Upper housing of a pluggable optical transceiver; 200,000 a year. Datum: y = 0 at the stop face, nose toward -y; z = 0 at the underside; mm.
- Cage: body 13.55 x 8.55, nose at y = -47.5; open below for 10.4 from the nose, 11.9 wide or more. Head at most 14 wide, top below z = 10.65.
- Lower housing: meets at z = 5.2 behind y = -18; its cheeks stand 7.4 apart at the head. Two M1.6 screws from below at x = ±4.1, y = -10, entering at z = 2.25 and reaching 3.4 deep.
- Circuit board: 11.2 wide, top at z = 3.25, pressed upward.
- Cable axis z = 5.2: hexagon 5 across flats, y = 1.8 to 2.8; boot lip 6.2 diameter, y = 6.6 to 7.6. Pull 90 N.
- Release slider: two 0.25 thick tangs at z = 8.1 must stop when their rear edges reach y = 6.1; 50 N together. At home its bridge over the head starts at y = 7.2, and at y = 8.7 across the middle 7.8.
- Two return springs behind the tangs: 1.4 diameter, x = ±5.1, z = 8.1, y = 3.1 to 9.6.
- Shielding collar: 0.15 strip round the body, y = -5.8 to 0.
- Label 10.2 x 27 x 0.1 on top, safe from scraping.
- 0 to 70 °C.

The shell must shield, locate and take knocks in thin sections, so it is die-cast zinc, tumbled and nickel plated. It closes straight down, and its inner rooms have 1° draft for the die.

The roof is 1.15 thick, and 1.0 under the label. The flanks taper to 13.4 at the nose over 6 mm, and the top edge is chamfered, so that it finds the cage. A cross wall reaches down to 0.3 above the board and closes off the open nose. Four ledges hold the board down.

Screw bosses are 3.2 across with cored 1.45 holes, 4.2 deep, so the screw tips stay clear of the bottom. Two walls drop between the lower housing's cheeks and form the upper half of the cable's seats.

Under the head's cap, two lugs stop the tangs. Each takes 25 N on at least 0.7 x 0.25, or 143 MPa in bearing. The collar's seat is 0.2 deep and the label's 0.15, so both strip and label lie 0.05 below the surface.

The model, in CadQuery:

```python
"""Shell. It closes straight down: its head ends at the cap, ahead of the slider's bridge."""

import math

import cadquery as cq

BODY_W, BODY_H, BODY_L = 13.55, 8.55, 47.5
NOSE_Y, NOSE_CHAMFER, NOSE_R = -BODY_L, (1.4, 1.2), 1.2
NOSE_W, TAPER_L = 13.4, 6  # the flanks taper to the nose width of SFF-8432
OPEN_Y, OPEN_W, OPEN_H, LIP_L = -37.1, 12.1, 5.6, 1.5  # room for the host's connector
HEAD_W, HEAD_L, HEAD_TOP, HEAD_BOTTOM = 13.9, 10.4, 10.5, -1.4
STOP_L, CAP_L, CAP_Z, KEY_W, KEY_L = 0.9, 7.1, 8.3, 7.6, 8.6  # stop flange; cap over the slider, with its key
RECESS_L, RECESS_DEPTH, RECESS_R = 5.9, 0.2, 0.6  # seat of the collar
SEAM_Y, SPLIT_Z = -18, 5.2  # where the cover's cheeks meet the shell; the cable lies in the split
LABEL_W = 10.2
LABEL_L = 27
LABEL_R = 0.8
LABEL_Y = -24
LABEL_SINK = 0.15
PLAY, DRAFT = 0.1, 1
ROOF_Z = 7.4
WALL = 1
CORNER_R = 0.4
FLOOR_R = 0.3
ROOM_END_Y = 0.8
CHEEK_X, CAP_ROOM_Z = 3.7, 9.4  # the shell's two cable walls drop between the cover's cheeks
LEDGE_X, LEDGE_L, LEDGE_YS, TRACK_ROOM = 4.8, 2, (-35.6, -19.5), 0.3
SCREW_AT = [(-4.1, -10), (4.1, -10)]
BOSS_D = 3.2
PILOT_D = 1.45
PILOT_DEPTH = 4.2
BOARD_T = 1
BOARD_Z = 2.25
BOARD_TOP = BOARD_Z + BOARD_T
CABLE_D = 3
ANCHOR_Y = 1.8
FLANGE_AF = 5
FLANGE_L = 1
BOOT_LIP_D, BOOT_NECK_D, BOOT_LIP_Y = 6.2, 5, KEY_L - 2 * WALL
SLIDER_T = 0.25
SLIDER_Y = 1.5
STROKE = 3
SPRING_D = 1.4
SPRING_L = 6.5
SPRING_X, SPRING_Z = 5.1, CAP_Z - PLAY - SLIDER_T / 2
TANG_L = 1.6
SPRING_Y, GROOVE_R = SLIDER_Y + TANG_L, SPRING_D / 2 + PLAY
CORE_W = HEAD_W - 2 * (SLIDER_T + PLAY)  # the part of the head that the slider runs on
COLLAR_W = BODY_W - 2 * RECESS_DEPTH


def block(width, y0, y1, z0, z1, x=0, r=0):
    """A prism along y, centred on x."""
    prism = cq.Workplane("XZ", origin=(x, y0, (z0 + z1) / 2)).rect(width, z1 - z0).extrude(y0 - y1)
    return prism.edges("|Y").fillet(r) if r else prism


def drafted(width, y0, y1, z_wide, z_narrow, x=0, floor_r=0):
    """A pocket or post with round corners, which narrows by the draft from z_wide on."""
    outline = cq.Sketch().rect(width, y1 - y0).vertices().fillet(CORNER_R + floor_r)
    plane = cq.Plane((x, (y0 + y1) / 2, z_wide), (1, 0, 0), (0, 0, z_narrow - z_wide))
    body = cq.Workplane(plane).placeSketch(outline).extrude(abs(z_narrow - z_wide), taper=DRAFT)
    if floor_r:
        body = body.faces(cq.selectors.DirectionMinMaxSelector(plane.zDir)).edges().fillet(floor_r)
    return body


def rod(d, y0, y1, x=0, z=SPLIT_Z):
    """A cylinder along y."""
    return cq.Workplane("XZ", origin=(x, y0, z)).circle(d / 2).extrude(y0 - y1)


def across(outline, width, x=0):
    """A side outline (y, z), extruded across."""
    return cq.Workplane("YZ", origin=(x, 0, 0)).polyline(outline).close().extrude(width / 2, both=True)


def hexagon(af, y0, y1, z=SPLIT_Z):
    """A hexagon along y, lying on a flat."""
    r = af / math.sqrt(3)
    corners = [(r, 0), (r / 2, af / 2), (-r / 2, af / 2), (-r, 0), (-r / 2, -af / 2), (r / 2, -af / 2)]
    return cq.Workplane("XZ", origin=(0, y0, z)).polyline(corners).close().extrude(y0 - y1)


def housing():
    """The outside that shell and cover share, up to the slider. Side cores form its flanks."""
    half = [(NOSE_W / 2, NOSE_Y), (BODY_W / 2, NOSE_Y + TAPER_L), (BODY_W / 2, -RECESS_L)]
    return (
        cq.Workplane("XY")
        .polyline(half + [(-x, y) for x, y in half[::-1]])
        .close()
        .extrude(BODY_H)
        .edges("<Y and <Z")
        .fillet(NOSE_R)
        .faces(">Z")
        .edges("not |X")
        .fillet(CORNER_R)
        .cut(across([(NOSE_Y, BODY_H), (NOSE_Y, BODY_H - NOSE_CHAMFER[1]), (NOSE_Y + NOSE_CHAMFER[0], BODY_H)], BODY_W))
        .union(block(COLLAR_W, -RECESS_L, 0, RECESS_DEPTH, BODY_H - RECESS_DEPTH, r=RECESS_R))
        .union(block(HEAD_W, 0, STOP_L, HEAD_BOTTOM, CAP_Z))
    )


def head_seats():
    """What shell and cover each hold half of: the anchor's hexagon, the boot's lip and neck, and the springs."""
    return [rod(CABLE_D + PLAY, 0, HEAD_L), hexagon(FLANGE_AF + PLAY, ANCHOR_Y - PLAY, ANCHOR_Y + FLANGE_L),
            rod(BOOT_LIP_D + 2 * PLAY, ANCHOR_Y + FLANGE_L + WALL, BOOT_LIP_Y + WALL), rod(BOOT_NECK_D, BOOT_LIP_Y, HEAD_L),
            *[rod(2 * GROOVE_R, SLIDER_Y - PLAY, SPRING_Y + SPRING_L, side * SPRING_X, SPRING_Z) for side in (-1, 1)]]


shell = (
    housing()
    .cut(block(2 * HEAD_W, SEAM_Y - PLAY, HEAD_L, HEAD_BOTTOM, SPLIT_Z))
    .union(block(CORE_W, STOP_L, SLIDER_Y - PLAY, SPLIT_Z, CAP_Z))
    .union(block(HEAD_W, 0, CAP_L, CAP_Z, HEAD_TOP))
    .union(block(KEY_W, CAP_L, KEY_L, CAP_Z, HEAD_TOP))
)
room_ys = ANCHOR_Y + FLANGE_L + WALL, BOOT_LIP_Y + WALL
for y0, y1 in ((STOP_L, room_ys[0]), (room_ys[1], KEY_L)):  # walls behind the anchor's flange and the boot's lip
    shell = shell.union(drafted(2 * (CHEEK_X - PLAY), y0, y1, CAP_Z, SPLIT_Z))
shell = shell.cut(drafted(BOOT_LIP_D, *room_ys, CAP_Z, CAP_ROOM_Z, floor_r=FLOOR_R))
for seat in head_seats():
    shell = shell.cut(seat)
for y0, y1, top in ((NOSE_Y - WALL, OPEN_Y, ROOF_Z), (OPEN_Y + WALL, ROOM_END_Y, ROOF_Z), (OPEN_Y - 2 * WALL, OPEN_Y + 3 * WALL, BOARD_TOP + TRACK_ROOM)):
    shell = shell.cut(drafted(OPEN_W, y0, y1, 0, top, floor_r=FLOOR_R))  # two rooms, and the gap under the shielding wall between them
shell = shell.union(block(OPEN_W + PLAY, NOSE_Y, NOSE_Y + LIP_L, OPEN_H, ROOF_Z))
lug_x = SPRING_X + GROOVE_R
for side in (-1, 1):
    shell = shell.union(block(CORE_W / 2 - lug_x, SPRING_Y + STROKE, CAP_L, SPRING_Z - SPRING_D / 2, CAP_Z, side * (CORE_W / 2 + lug_x) / 2))  # stops the tang
    for y in LEDGE_YS:
        shell = shell.union(drafted(CORE_W / 2 - LEDGE_X, y - LEDGE_L / 2, y + LEDGE_L / 2, ROOF_Z, BOARD_TOP + PLAY / 2, side * (CORE_W / 2 + LEDGE_X) / 2))
for x, y in SCREW_AT:
    shell = shell.union(block(BOSS_D - WALL, y - WALL, y + WALL, SPLIT_Z, ROOF_Z, x * (1 + WALL / abs(x))))  # ties the boss to the wall
bosses = (
    cq.Workplane("XY", origin=(0, 0, BOARD_Z))
    .pushPoints(SCREW_AT)
    .circle(BOSS_D / 2)
    .extrude(ROOF_Z - BOARD_Z, taper=-DRAFT)
)
pilots = (
    cq.Workplane("XY", origin=(0, 0, BOARD_Z))
    .pushPoints(SCREW_AT)
    .circle(PILOT_D / 2)
    .extrude(PILOT_DEPTH, taper=DRAFT / 2)
)
label = (
    cq.Workplane("XY", origin=(0, LABEL_Y, BODY_H))
    .rect(LABEL_W + 4 * PLAY, LABEL_L + 4 * PLAY)
    .extrude(-LABEL_SINK)
    .edges("|Z")
    .fillet(LABEL_R + 2 * PLAY)
)

result = shell.union(bosses).cut(pilots).cut(label)
```
